An articulated mining vehicle bends about two upright 70 mm pins, one above the other, and each pin is held by two of these plates with a 55 mm gap between them for the other frame's tongue. Measured from the pin's axis, the plate is welded to a cross wall 600 mm behind and to two frame sides whose inner faces stand 237.5 mm either side and reach forward to 480 mm behind the axis. The pin's flange is held by two M10 screws, 50 mm ahead of and behind the axis. The other frame has a flat wall 175 mm ahead, which swings 40 degrees each way. Each pin carries up to 280 kN horizontally, half from steering against its stops and half from the frames' weight, shared by its two plates. The floor is wet and gritty; 240 plates are needed a year.

The plate has to spread 140 kN from a pin into three welds, and stay clear of a wall that swings past its nose. I cut it by laser from 35 mm S355 and bore the pin hole.

The pin bears on 70 x 35 mm, which gives 57 MPa. Round the bore I leave a nose of 100 mm radius. The section beside the hole is then 130 x 35 mm, and carries 31 MPa.

From the nose, straight edges run back to the front corners of the frame sides, and the last 120 mm fill the full 475 mm between them for the side welds. A full-width plate carried to the nose would fail: at 40 degrees of lock its corner would reach 229 mm toward a wall that stands at 175.

The two M10 threads are cut right through, so that any plate can take the pin's flange.

The model, in CadQuery:

```python
"""Hinge plate."""

from math import acos, atan2, cos, hypot, sin
import cadquery as cq

PIVOT_D = 70
PIVOT_SCREW = 10
PIVOT_SPOTS = [(-50, 0), (50, 0)]
FRAME_Y = 250
FRAME_T = 25
FRAME_IN = FRAME_Y - FRAME_T / 2
HINGE_WALL = -600
HINGE_T = 35
HINGE_R = 100
HINGE_ROOT = HINGE_WALL + 120

# where the straight flanks touch the round nose
turn = atan2(FRAME_IN, HINGE_ROOT) - acos(HINGE_R / hypot(HINGE_ROOT, FRAME_IN))
touch_x, touch_y = HINGE_R * cos(turn), HINGE_R * sin(turn)

result = (
    cq.Workplane("XY")
    .moveTo(touch_x, touch_y)
    .lineTo(HINGE_ROOT, FRAME_IN)
    .lineTo(HINGE_WALL, FRAME_IN)
    .lineTo(HINGE_WALL, -FRAME_IN)
    .lineTo(HINGE_ROOT, -FRAME_IN)
    .lineTo(touch_x, -touch_y)
    .threePointArc((HINGE_R, 0), (touch_x, touch_y))
    .close()
    .extrude(HINGE_T / 2, both=True)
    .cut(
        cq.Workplane("XY")
        .circle(PIVOT_D / 2)
        .pushPoints(PIVOT_SPOTS)
        .circle(PIVOT_SCREW / 2)
        .extrude(HINGE_T, both=True)
    )
)
```
